The drive-end shield bolts a servo motor to its machine and carries the shaft's floating bearing, under coolant spray; 3,000 are needed a year. Measured rearward from the mounting face, it has a 192 mm square flange with four 14 mm holes for M12 on a 215 mm circle, a 180 j6 pilot 4 mm high, a 38 x 52 x 7 shaft seal from 1 to 8 mm, a 0.5 mm hardened shim washer from 11 to 11.5, a wave spring on it from 11.5 to 14, and a 40 x 80 x 18 bearing from 14 to 32, loaded with 1,500 N, with an 80 x 2 O-ring round it at 27.5. At 45 mm it meets the lobed stator housing, 190 mm across flats, with its 178 mm spigot 7 long, a 5 mm dowel at (39, -88) and four M8 screws at (85, 50.5) and its quarter turns, which reach 16 mm in and pull 20 kN each; the winding ends at 38.

The shield has to carry the bearing's 1,500 N out to the flange and hold four highly loaded threads. Gravity die casting in A356, heat treated, gives webs and ribs in one piece, and only the seats, faces and holes are machined.

A 6 mm web joins the bearing's boss to the outer wall. Eight drafted ribs, 5 mm thick at the foot, stiffen it and end at 30 mm, 8 mm short of the winding. The boss keeps about 5 mm of wall behind the O-ring groove.

The M8 threads are 19 mm deep, so all 16 mm of screw engages. At 20 kN the aluminium thread sees roughly 20,000 / (π x 8 x 16 x 0.75) = 66 MPa. The four lobes without screws are cored out, which avoids thick, slow-cooling metal.

The flange is 11 mm thick, with 21 mm spot faces under the bolt heads. Seal and bearing seats have lead-ins.

The part in build123d (millimetres):

```python
"""Front shield."""

import math
from build123d import *

FLANGE, FLANGE_T, FLANGE_CORNER_D, FLANGE_EDGE = 192, 11, 245, 0.5
BOLT_CIRCLE, BOLT_HOLE, BOLT_SINK, BOLT_SEAT_D, BOLT_SEAT = 215, 14, 14.6, 21, 0.4
PILOT_D, PILOT_H, PILOT_BORE = 180, 4, 168
PILOT_MOUTH = [(PILOT_BORE / 2 + 0.2, -PILOT_H), (PILOT_BORE / 2 - 1.3, 1.5 - PILOT_H)]  # the chamfer inside the pilot
HALF, LOBE_R, LOBE_OFFSET = 95, 10, 50.5
LOBE_OUT = HALF - LOBE_R
VALLEY_R, VALLEY_BLEND, CROWN_R, CROWN_BLEND = 92.5, 8, 190, 3
GROOVE_W, GROOVE_DEEP, GROOVE_FIRST, GROOVE_PITCH = 3, 1, 21, 7
GROOVE_X = [side * (GROOVE_FIRST + k * GROOVE_PITCH) for side in (-1, 1) for k in range(4)]
STATOR_Z = 45
GUSSET_Z, GUSSET = 30, 2
RECESS_D = 178
RECESS_L = 7.5
ORING_GROOVE = 2.8
LEAD_IN = 0.8
DOWEL_AT = (39, -88)
DOWEL_TIGHT = 4.97
DOWEL_DEEP = 11
STOCK = 1.2
DRAFT = 1
CORE_DRAFT = 2
ROOM_R = 87
FRONT_BEARING, FRONT_BEARING_Z = (40, 80, 18), 14
FRONT_BEARING_END = FRONT_BEARING_Z + FRONT_BEARING[2]
SEAL, SEAL_Z, SPRING_Z, THROAT_D = (38, 52, 7), 1, 11, 44
SEAL_END = SEAL_Z + SEAL[2]
CREEP_RING_Z, CREEP_GROOVE_D = 27.5, 83.4  # an O-ring keeps the floating ring from creeping round in its warm seat
WEB_Z, WEB_T, BOSS_WALL, RIB_T = 3, 6, 8, 5
THREAD = {3: (0.5, 2.5, 3.4), 4: (0.7, 3.3, 4.5), 5: (0.8, 4.2, 5.5), 6: (1, 5, 6.6), 8: (1.25, 6.8, 9), 10: (1.5, 8.5, 11)}
TIE_THREAD_L = 19
UP = (Align.CENTER, Align.CENTER, Align.MIN)
DOWN = (Align.CENTER, Align.CENTER, Align.MAX)


def turned(point, angle):
    """The point (x, y), turned about the origin."""
    c, s = math.cos(math.radians(angle)), math.sin(math.radians(angle))
    return (point[0] * c - point[1] * s, point[0] * s + point[1] * c, *point[2:])


def around(point, count, start=0):
    return [turned(point, start + k * 360 / count) for k in range(count)]


def corners(x, y, at=(0, 0)):
    return [(at[0] + i * x, at[1] + j * y) for i, j in ((-1, -1), (1, -1), (1, 1), (-1, 1))]


def lean(length, angle):
    return length * math.tan(math.radians(angle))


def at_height(points, z):
    return [(x, y, z) for x, y in points]


FLANGE_HOLES = around((BOLT_CIRCLE / 2, 0), 4, 45)
COVER_HOLES = around((LOBE_OFFSET, LOBE_OUT), 4)
TIE_HOLES = around((LOBE_OUT, LOBE_OFFSET), 4)


def outline(points, plane=Plane.XY):
    """A sketch through corners (u, v) or (u, v, radius). On Plane.XZ it is the half section of a revolve."""
    with BuildSketch(plane) as sketch:
        with BuildLine():
            Polyline([p[:2] for p in points], close=True)
        make_face()
        for u, v, radius in (p for p in points if len(p) == 3):
            fillet(sketch.vertices().sort_by_distance((u, v))[0], radius)
    return sketch.sketch


def half_section(*points):
    return outline(points, Plane.XZ)


def body_section(z, grow=0.0, gusset=0.0):
    """The eight-lobed section at z, larger by grow all round, and by gusset more in the valleys."""
    out, offset, lobe, crown = LOBE_OUT - gusset, LOBE_OFFSET + gusset / 4, LOBE_R + grow + gusset, CROWN_R + grow
    with BuildSketch(Plane.XY.offset(z)) as section:
        Rectangle(2 * crown, 2 * offset)
        for side in (-1, 1):
            with Locations(Pos(side * (HALF - CROWN_R), 0) * Rot(0, 0, 90)):
                Circle(crown, mode=Mode.INTERSECT)
        Rectangle(2 * out, 2 * (offset + lobe))
        with Locations([Pos(x, y) * Rot(0, 0, 180 * (x > 0)) for x, y in corners(out, offset)]):
            Circle(lobe)
        RectangleRounded(2 * (offset + lobe), 2 * (HALF + grow), lobe)
        Circle(VALLEY_R + grow + gusset)
        fillet([v for v in section.vertices() if abs(math.hypot(v.X, v.Y) - VALLEY_R - grow - gusset) < 0.01], VALLEY_BLEND - grow)
        fillet([v for v in section.vertices() if abs(v.X) > LOBE_OUT and abs(v.Y) < offset], CROWN_BLEND - grow)
    return section.sketch


def groove_section(x, z, floor, width):
    """One of the top grooves, running out above the top face."""
    return outline([(x - width / 2 + 0.3, floor), (x + width / 2 - 0.3, floor), (x + width / 2 + 0.3, floor + 2), (x - width / 2 - 0.3, floor + 2)], Plane.XY.offset(z))


def recess_section(z, way):
    """The faced seam at z and the recess for a spigot, which runs along way."""
    r = RECESS_D / 2
    return half_section((0, z - 2 * way), (FLANGE, z - 2 * way), (FLANGE, z), (r + lean(1.2, 25), z), (r, z + way * 1.2), (r, z + way * RECESS_L, 0.4), (0, z + way * RECESS_L))


def drilled_depth(d, depth):
    """Full-diameter depth of the tap drill under a thread of that depth."""
    return depth + 2.5 * THREAD[d][0]


def tapped_hole(d, depth):
    """A blind tapped hole, from z = 0 down."""
    r, floor = THREAD[d][1] / 2, drilled_depth(d, depth)
    with BuildPart() as hole:
        revolve(half_section((0, 0), (d / 2, 0), (d / 2, -depth), (r, -depth), (r, -floor), (0, -floor - lean(r, 20))), Axis.Z)
    return hole.part


def dowel_hole(d):
    """A blind hole, from z = 0 down."""
    with BuildPart() as hole:
        revolve(half_section((0, 0), (d / 2 + 0.5, 0), (d / 2, -0.5), (d / 2, -DOWEL_DEEP), (0, -DOWEL_DEEP - lean(d / 2, 31))), Axis.Z)
    return hole.part


def rib(inner, outer, z, height):
    """A drafted rib along x that stands on z."""
    with BuildPart() as part:
        extrude(outline(corners((outer - inner) / 2, RIB_T / 2, ((outer + inner) / 2, 0)), Plane.XY.offset(z)), height, taper=CORE_DRAFT)
    return part.part


def boss(d, height):
    """A drafted boss or core pin, d across at z = 0; a negative height points down."""
    with BuildPart() as part:
        revolve(half_section((0, 0), (d / 2, 0), (d / 2 - lean(abs(height), CORE_DRAFT), height), (0, height)), Axis.Z)
    return part.part


def cast_front_shield():
    top, floor = STATOR_Z + STOCK, WEB_Z + WEB_T
    seal, seat, boss_top = SEAL[1] / 2 - STOCK, FRONT_BEARING[1] / 2 - STOCK, FRONT_BEARING_END + 1
    pilot = PILOT_D / 2 + STOCK
    with BuildPart() as shield:
        with BuildSketch(Plane.XY.offset(-STOCK)):
            Rectangle(FLANGE, FLANGE)
            Circle(FLANGE_CORNER_D / 2 + STOCK + 0.2, mode=Mode.INTERSECT)
        extrude(amount=FLANGE_T + STOCK, taper=DRAFT)
        chamfer(shield.edges().group_by(Axis.Z)[-1], FLANGE_EDGE)
        swell = lean(top - FLANGE_T, DRAFT)
        loft([body_section(FLANGE_T - FLANGE_EDGE, swell, GUSSET), body_section(GUSSET_Z, lean(top - GUSSET_Z, DRAFT)), body_section(top)], ruled=True)
        for x in GROOVE_X:
            loft([groove_section(x, FLANGE_T, HALF - GROOVE_DEEP + swell, GROOVE_W - swell), groove_section(x, top, HALF - GROOVE_DEEP, GROOVE_W)], ruled=True, mode=Mode.SUBTRACT)
        # Each bolt's seat is cast with a sloping rim, round a pad of stock for the spot face
        with Locations(at_height(FLANGE_HOLES, FLANGE_T - BOLT_SEAT)):
            Cone(BOLT_SEAT_D / 2, BOLT_SEAT_D / 2 + BOLT_SEAT, BOLT_SEAT, align=UP, mode=Mode.SUBTRACT)
            add(boss(BOLT_SEAT_D - 1, STOCK))
        # Pilot, dished front, room for the winding head, hub and ribs
        revolve(half_section((PILOT_BORE / 2 - 1, 0), (pilot + 0.2, 0), (pilot, -PILOT_H - STOCK), (PILOT_BORE / 2 - 1, -PILOT_H - STOCK)), Axis.Z)
        revolve(half_section((seal + 6, -2 * PILOT_H), (PILOT_BORE / 2, -2 * PILOT_H), (PILOT_BORE / 2 - 0.8, WEB_Z, 2), (seal + 12, WEB_Z, 2)), Axis.Z, mode=Mode.SUBTRACT)
        revolve(half_section((0, -PILOT_H), (seal, -PILOT_H), (seal - 0.4, SEAL_END - STOCK, 2), (THROAT_D / 2 - STOCK - 0.2, SEAL_END - STOCK), (THROAT_D / 2 - STOCK, SPRING_Z + STOCK),
                             (seat - 0.7, SPRING_Z + STOCK, 2), (seat, boss_top), (seat + BOSS_WALL, boss_top, 1), (seat + BOSS_WALL + 0.9, floor, 3),
                             (ROOM_R - lean(top - floor, CORE_DRAFT), floor, 3), (ROOM_R, top), (0, top)), Axis.Z, mode=Mode.SUBTRACT)
        with PolarLocations(0, 8, 22.5):
            add(rib(seat + 3, ROOM_R + 2, floor - 1, 22))
        with Locations(at_height(COVER_HOLES, top)):
            add(boss(12, FLANGE_T - top), mode=Mode.SUBTRACT)
    return shield.part


seal, seat, pilot, boss_top = SEAL[1] / 2, FRONT_BEARING[1] / 2, PILOT_D / 2, FRONT_BEARING_END + 1
corner = FLANGE_CORNER_D / 2
with BuildPart() as shield:
    add(cast_front_shield())
    revolve(recess_section(STATOR_Z, -1), Axis.Z, mode=Mode.SUBTRACT)
    # Corners, mounting face and pilot, with their edges broken
    revolve(half_section((FLANGE, FLANGE_T + 1), (corner - FLANGE_EDGE - 1, FLANGE_T + 1), (corner, FLANGE_T - FLANGE_EDGE), (corner, 0), (pilot, 0, 0.4), (pilot, LEAD_IN - PILOT_H),
                         (pilot - LEAD_IN, -PILOT_H), *PILOT_MOUTH, (PILOT_MOUTH[1][0], -PILOT_H - 2), (FLANGE, -PILOT_H - 2)), Axis.Z, mode=Mode.SUBTRACT)
    chamfer(shield.faces().filter_by(Plane.XY).sort_by_distance((0, pilot + 2, 0))[0].outer_wire().edges(), FLANGE_EDGE)
    # Seats of the shaft seal (H8) and of the bearing (H7)
    revolve(half_section((0, -PILOT_H), (seat, -PILOT_H), (seat, SEAL_Z), (seal + 0.5, SEAL_Z), (seal, SEAL_Z + 1), (seal, SEAL_END), (THROAT_D / 2, SEAL_END),
                         (THROAT_D / 2, SPRING_Z), (seat, SPRING_Z, 0.4), (seat, boss_top - 1), (seat + 0.5, boss_top), (0, boss_top)), Axis.Z, mode=Mode.SUBTRACT)
    with Locations((0, 0, CREEP_RING_Z)):
        Cylinder(CREEP_GROOVE_D / 2, ORING_GROOVE, mode=Mode.SUBTRACT)
    with Locations((*DOWEL_AT, STATOR_Z)):
        add(dowel_hole(DOWEL_TIGHT), mode=Mode.SUBTRACT)
    # Flange holes, spot-faced for M12 heads
    sink = (BOLT_SINK - BOLT_HOLE) / 2
    with Locations(at_height(FLANGE_HOLES, FLANGE_T - BOLT_SEAT)):
        Cylinder(BOLT_SEAT_D / 2, 2 * STOCK, align=UP, mode=Mode.SUBTRACT)
        Cylinder(BOLT_HOLE / 2, FLANGE_T, align=DOWN, mode=Mode.SUBTRACT)
        Cone(BOLT_HOLE / 2, BOLT_SINK / 2, sink, align=DOWN, mode=Mode.SUBTRACT)
    with Locations(FLANGE_HOLES):
        Cone(BOLT_SINK / 2, BOLT_HOLE / 2, sink, align=UP, mode=Mode.SUBTRACT)
    with Locations(at_height(TIE_HOLES, STATOR_Z)):
        add(tapped_hole(8, TIE_THREAD_L), mode=Mode.SUBTRACT)

result = shield.part
```
